Four of an underwater vehicle's thrusters point 30° off its long axis, and each needs a piece between its flat mounting pad and a flat plate parallel to that axis. One design should serve all four corners; that is 1,200 a year.

The plate is 3 mm thick and sends two M4 × 10 screws through, 16 mm apart along the vehicle. From the midpoint between them, the pad's centre lies 8.3 mm along and 15.1 mm out, and its face slopes down toward the plate at 30° in that same direction. The pad has four M3 inserts, 5 mm deep, on a 16 mm square, for M3 × 8 screws put in from the plate's side before the plate goes on. The thruster's axis runs 42 mm beyond the pad and pushes with 30 N either way, in fresh or salt water.

The angle is the whole job, and a constant wedge section gives it without any milling. I saw 28 mm slices of aluminium profile, then drill, tap and anodise them. The section is the same above and below its middle, so a slice turned over fits the opposite corner.

The wedge is 41 mm long at the plate, 22 mm high at one end and 5.6 at the other. Its sloping face is 33 mm long and takes the whole pad.

The M3 screws sit in 6.5 mm counterbores that run in from the plate's side and leave a 3.5 mm web. An M3 × 8 then reaches 4.5 mm into its insert. The two M4 threads lie on the centreline between the counterbores and are 8.2 mm deep, for 7 mm of screw.

The thrust line passes 59 mm from the M4 pair's midpoint, so 30 N makes 1.8 N m. Over their 16 mm pitch that is about 110 N on one screw, little for M4 in 6061.

CAD program (CadQuery, mm):

```python
"""Bracket. The midpoint between the M4 screws, on the plate's face, lies at (114, 65.5, 0); x runs along the vehicle and y out from the plate."""

import math
import cadquery as cq

BOLT_Y = 60.5
PLATE_T = 10
SIDE_Y = BOLT_Y + PLATE_T / 2
BRACKET_H, BRACKET_X, BRACKET_PITCH, BRACKET_SEAT, BRACKET_WEB = 28, 114, 16, 10, 3.5
LEVEL_X, LEVEL_Y, LEVEL_ANGLE = 122.5, 129, 30
DUCT_L = 44
PAD_R = 42
PAD_Z = 24
PAD_PITCH = 16
PITCH = {2: 0.4, 2.5: 0.45, 3: 0.5, 4: 0.7, 5: 0.8, 6: 1}
SIDES = (-1, 1)


def polar(radius, angle):
    return radius * math.cos(math.radians(angle)), radius * math.sin(math.radians(angle))


def tapped(body, plane, points, d, depth):
    """A blind thread with two more pitches of tap drill under it."""
    body = body.copyWorkplane(plane).pushPoints(points).hole(d, depth)
    return body.copyWorkplane(plane).pushPoints(points).hole(d - PITCH[d], depth + 2 * PITCH[d])


BRACKET_BOLTS = [BRACKET_X + side * BRACKET_PITCH / 2 for side in SIDES]


def on_pad(z, r=PAD_R):
    """Where a level thruster's pad lies in plan, z along the thruster."""
    along, across = polar(1, LEVEL_ANGLE)
    return LEVEL_X - r * across + z * along, LEVEL_Y - r * along - z * across


BRACKET_PROFILE = [(on_pad(BRACKET_SEAT)[0] - (on_pad(BRACKET_SEAT)[1] - SIDE_Y) * math.tan(math.radians(LEVEL_ANGLE)), SIDE_Y),
                   (on_pad(DUCT_L - 1)[0], SIDE_Y), on_pad(DUCT_L - 1), on_pad(BRACKET_SEAT)]
BRACKET_THREAD = 8.2

# The screw heads go in from the plate's side, 40 from the pad
along, across = polar(1, LEVEL_ANGLE)
head_side = cq.Workplane(cq.Plane(
    origin=(*on_pad(PAD_Z, PAD_R + 40), 0), xDir=(0, 0, 1), normal=(-across, -along, 0)))
plate_side = cq.Workplane("XZ", origin=(0, SIDE_Y, 0))

# A wedge that sets a level thruster at its angle
bracket = (
    cq.Workplane("XY")
    .polyline(BRACKET_PROFILE).close()
    .extrude(BRACKET_H / 2, both=True)
    .edges("|Z").fillet(1)
    .copyWorkplane(head_side)
    .rarray(PAD_PITCH, PAD_PITCH, 2, 2)
    .cboreHole(3.4, 6.5, 40 - BRACKET_WEB)
)
bracket = tapped(bracket, plate_side, [(x, 0) for x in BRACKET_BOLTS], 4, BRACKET_THREAD)

result = bracket
```
